Charging current enters a mower's sealed housing through its plastic floor. Two of these parts carry it, one per pole.

Heights are from the floor's underside, upward into the dry side.

- Current: 3 A at 21 V.
- Floor bore: 9.2 mm at the mouth, narrowing to 8.4 at 1.3; 8.4 up to 3.3, as room for a seal; then 5.95 up to the boss's end at 11.
- Below the floor, a neighbouring moulding leaves 11.8 mm diameter for 1.5 mm, then 8 mm diameter.
- Outside, a spring contact with a 3.3 mm hole seats at -3.
- Inside, a cable lug with a 3.2 mm hole must sit at least 3 mm above the boss.
- Both connections can be undone, and their clamping force must not pass through plastic.
- No water path along or through the part, even under a hose.
- Needed: 40,000 a year.

Free-cutting brass carries 3 A with ease and turns quickly from bar, threads included.

The 6 mm shank is pressed hot into the 5.95 bore and ends at 15, so the lug sits 4 mm clear of the boss. An O-ring of 6 x 1.5 fills the 1.2 mm between shank and seal bore, squeezed by 20 %. Below it, a collar of 8.2 mm is as tall as the lead-in, 1.3 mm, and so pushes the ring right past it. An 11 mm flange, 1.5 thick, covers the mouth and sets the depth. A 7 mm nose ends at -3, level with the contact's seat.

Each end has its own blind M3 hole, threaded 6 mm deep. The drill points stop 1.5 mm apart, so water can't creep along a thread into the housing. Both screws clamp metal on metal.

With a plain shank, the post could turn in the floor. The hot plastic yields to the shank, so little is left of the 0.05 mm press, while an M3 screw tightened to 0.6 N m drags at the shank's surface, 3 mm from the axis, with 200 N. So the shank has a straight knurl from 4 to 11, rolled on the same lathe: 24 ridges, 6.3 mm over their crests. They stand 0.15 mm out of the shank and are 7 mm long, so 25 mm2 of their flanks bear the 200 N at 8 MPa, which is little for a housing's plastic. They needn't keep the post from dropping out, as the 11 mm flange can't pass the 8 mm hole of the moulding below. The O-ring goes on over a thin sleeve, so that the knurl doesn't cut it.

CAD program (CadQuery, mm):

```python
"""Terminal post. Leads the charge current through the floor, whose underside is z = 0. Its shank takes the O-ring above a collar, a knurl keeps it from turning in its bore, and a blind M3 at each end takes a screw."""

import cadquery as cq

FLOOR = 114
GUIDE_Z = 111
STUD_D = 6
STUD_L = 15
STUD_NOSE = 7
STUD_FLANGE = (11, 1.5)
STUD_KNURL = (4, 11)  # its ends, in the floor's bore
STUD_CREST = 6.3  # diameter over the knurl
STUD_TAP = 6
STUD_DRILL = 7.5
GLAND_D = 8.4
GLAND_LEAD = (1.3, 18)
STUD_COLLAR = GLAND_D - 0.2  # pushes the ring past the lead-in


def turned(profile):
    """A profile of (radius, z) revolved about z."""
    return cq.Workplane("XZ").polyline(profile).close().revolve(360, (0, 0), (0, 1))


r, (flange, t), nose, lead = STUD_D / 2, STUD_FLANGE, GUIDE_Z - FLOOR, GLAND_LEAD[0]
post = turned([(0, nose), (STUD_NOSE / 2, nose), (STUD_NOSE / 2, -t), (flange / 2, -t), (flange / 2, 0), (STUD_COLLAR / 2, 0), (STUD_COLLAR / 2, lead), (r, lead),
               (r, STUD_L - 0.5), (r - 0.5, STUD_L), (0, STUD_L)])

square = cq.Workplane("XY", origin=(0, 0, STUD_KNURL[0])).polygon(4, STUD_CREST).extrude(STUD_KNURL[1] - STUD_KNURL[0])
for turn in range(0, 90, 15):  # the corners of six squares stand out of the shank as 24 ridges
    post = post.union(square.rotate((0, 0, 0), (0, 0, 1), turn))

hole = turned([(0, 0), (1.5, 0), (1.5, -STUD_TAP), (1.25, -STUD_TAP), (1.25, -STUD_DRILL), (0, -STUD_DRILL - 0.75)])
post = post.cut(hole.translate((0, 0, STUD_L)))
post = post.cut(hole.rotate((0, 0, 0), (1, 0, 0), 180).translate((0, 0, nose)))

result = post
```
